A glazed earthenware bean hopper stands with its neck in the iron housing of a wall coffee grinder. Please design the piece between the two. It has to carry the hopper's weight, about 7 N with beans, keep pottery off iron, and stop beans and dust getting past.

Measured from the hopper's shoulder downward: the neck is 39 mm across and 9 mm long, and varies by up to 2 % from piece to piece. The housing's rim lies 1.5 mm below the shoulder, flat from 45.5 to 51 mm diameter. Below it is a 44 mm socket, which has a short lead-in and ends 10 mm below the shoulder.

Users pull the hopper out for washing, and the piece should come away with it. It touches food. Quantity: 20,000 a year, with no sorting or fitting at assembly.

The gap is nominally 2.5 mm a side, but a neck 2 % off size changes it by 0.4 mm. A close sleeve would jam or rattle, so I let soft ribs take up the scatter. Food-grade silicone does this, stands washing and is moulded in one piece.

The sleeve has a 37.8 mm bore, so it is stretched onto the 39 mm neck and stays there. The largest neck, 39.8 mm, stretches it by 5 %, which silicone takes easily. The smallest, 38.2 mm, still stretches it by 0.4 mm, so it grips every neck and comes away with the hopper. With a 38.6 mm bore it would be 0.4 mm loose on that neck and might stay behind. Its wall is only 1.1 mm. Two ribs reach 44.6 mm diameter. Measured from the bore they are 3.4 mm thick and are pressed into 2.5 mm, a squeeze of 26 %. With the thinnest neck about 0.5 mm of squeeze is left. The ribs taper from 2 to 1 mm and have rounded crowns, so they strip from the mould and slide into the socket.

A flange 50 mm across and 1.5 mm thick lies on the housing's rim and carries the shoulder.

The part in FreeCAD (millimetres):

```python
"""Neck seal. A ribbed sleeve round the neck; the hopper's shoulder stands on its flange.

z = 0 is the hopper's shoulder and z runs down the neck, so the part is modelled upside down.
COLLAR_X (the housing's rim) and SHOULDER_X are counted from a point inside the housing; only their difference matters here.
"""

import FreeCAD as App
import Part
from FreeCAD import Vector

COLLAR_X = -35
SHOULDER_X = -36.5
NECK_L = 9
SEAL_BORE, SEAL_WALL, SEAL_FLANGE, SEAL_RIB_D, SEAL_RIBS = 37.8, 1.1, 50, 44.6, (4.2, 7.6)  # the bore grips even the smallest neck, 38.2; the ribs take up the scatter of casting and pottery

bore, wall, flange = SEAL_BORE / 2, SEAL_BORE / 2 + SEAL_WALL, COLLAR_X - SHOULDER_X
ribs = [corner for z in SEAL_RIBS for corner in ((wall, z - 1), (SEAL_RIB_D / 2, z - 0.5), (SEAL_RIB_D / 2, z + 0.5), (wall, z + 1))]

profile = [(bore, 0), (SEAL_FLANGE / 2, 0), (SEAL_FLANGE / 2, flange), (wall, flange), *ribs, (wall, NECK_L), (bore, NECK_L), (bore, 0)]
seal = Part.Face(Part.makePolygon([Vector(x, 0, z) for x, z in profile])).revolve(Vector(0, 0, 0), Vector(0, 0, 1), 360)

# rib tips
circles = [e for e in seal.Edges if isinstance(e.Curve, Part.Circle)]
seal = seal.makeFillet(0.4, [e for e in circles if abs(e.Curve.Radius - SEAL_RIB_D / 2) < 0.01])

# root of the flange
circles = [e for e in seal.Edges if isinstance(e.Curve, Part.Circle)]
seal = seal.makeFillet(0.5, [e for e in circles if abs(e.Curve.Radius - wall) < 0.01 and abs(e.Curve.Center.z - flange) < 0.01])

result = seal
Part.show(result)
```
